The job is to hold a dividing head's spindle still during a cut, without pushing it sideways, and to let it turn freely otherwise.

The spindle carries a steel drum, 42 mm in diameter and 12 mm long, between a nut and a larger hub. Around it is a 63 mm housing bore. Two M8 screws face each other across the drum on a line 24 mm above the spindle axis, 5 mm from the nut's face. One is a fixed stop; the other is driven by a hand lever and pushes with about 2.5 kN. Their tips stand about 15 mm either side of the spindle's mid-plane.

Hold 20 Nm. Everything is oily, so count on friction of 0.12. 1,500 a year.

One screw pushed straight onto the drum would hold only 2500 × 0.12 × 0.021 = 6 Nm and would load the spindle sideways. A slit ring wraps the drum instead. Pinched from both ends like a band, it holds 2 × 2500 × (1 − e^(−0.12π)) × 0.021, about 33 Nm, less a little to bend it; the real figure is still to be tested.

The ring floats between the two screws, so it centres itself on the drum. Bore 42.04 leaves 0.04 mm of play when released, and 11.8 mm of width lets it slide between nut and hub. The outside is 60 mm.

A 3 mm slit at the top gives room to close. Flats 15 mm either side of it make lugs for the screw tips. C45 springs open again. It is turned, and the bore is finished before the slit is cut, while the ring is still stiff.

The part in OpenSCAD (millimetres):

```openscad
// Lock ring. Z runs along the spindle, from the nut's side; +X is up in use, toward the slit.

$fn = 360;

DRUM_D = 42;
DRUM_L = 12;
LOCK_Z = 24;
LOCK_RING_D = 60;
LOCK_PLAY = 0.04;
LOCK_SLIT = 3;
LUG_X = 15;
LUG_FLOOR = LOCK_Z - 4.3;
eps = 0.01;

module tube(outer, bore, length, edge = 0.5) {
    ro = outer / 2;
    ri = bore / 2;
    rotate_extrude()
        polygon([
            [ri + edge, 0], [ro - edge, 0],
            [ro, edge], [ro, length - edge],
            [ro - edge, length], [ri + edge, length],
            [ri, length - edge], [ri, edge]
        ]);
}

module rounded_square(size, r) {
    offset(r = r)
        square(size - 2 * r, center = true);
}

module collar() {
    difference() {
        tube(LOCK_RING_D, DRUM_D + LOCK_PLAY, DRUM_L - 0.2, 0.3);
        translate([0, 0, -eps])
            linear_extrude(DRUM_L + eps) {
                translate([0, -LOCK_SLIT / 2])
                    square([LOCK_RING_D, LOCK_SLIT]);
                for (s = [-1, 1])
                    translate([LUG_FLOOR + LOCK_RING_D / 2, s * (LUG_X + LOCK_RING_D / 2)])
                        rounded_square(LOCK_RING_D, 1);
            }
    }
}

collar();
```
